The lifting cradle of a small work table only rests on its rollers, so someone who grips its edge could pull it off. This part ends that movement.

The cradle slides on a vertical steel post of 12 mm diameter. The post's flat top has an M4 thread in its centre. Around the post the cradle carries a bronze bush of 21 mm outside diameter, level with the metal around it. The bush has an oblong opening of 15 x 12 mm. At the cradle's normal height its top lies 2 mm below the post's top, and exactly there the upward travel should end.

Count on a 100 N pull by hand. The part comes off whenever the cradle is serviced. It sits near a hot plate, in a clean room, so it must not rust or shed paint. 60 a year.

A flat disc on the post's end is enough: its underside lies level with the post's top, so the bush meets it after exactly 2 mm.

It must reach past the long side of the opening, which ends 7.5 mm from the axis. A diameter of 20 mm overlaps the bronze there by 2.5 mm and stays within the 21 mm bush, so it doesn't touch the cradle itself.

The 4.5 mm hole clears one M4 screw, the only thing to undo when the disc comes off.

Thickness is 2 mm. With 100 N spread round the rim, about 4 mm outside the edge of a button head, bending is near 26 MPa. Stainless 304 sheet carries that easily and needs no coating. The disc is laser cut and tumbled to take off the burr.

CAD program (build123d, mm):

```python
"""Stop washer."""

from build123d import *

CLEARANCE = {2: 2.4, 2.5: 2.9, 3: 3.4, 4: 4.5, 5: 5.5, 6: 6.6, 8: 9}
WORLD = Location()
STANDING = (Align.CENTER, Align.CENTER, Align.MIN)


def barrel(d, z0, z1, places=(WORLD,), mode=Mode.ADD):
    with Locations(*places), Locations((0, 0, min(z0, z1))):
        Cylinder(d / 2, abs(z1 - z0), align=STANDING, mode=mode)


def drill(d, z0, z1, places=(WORLD,)):
    barrel(d, z0, z1, places, Mode.SUBTRACT)


with BuildPart() as washer:
    barrel(20, 0, 2)
    drill(CLEARANCE[4], 0, 2)

result = washer.part
```
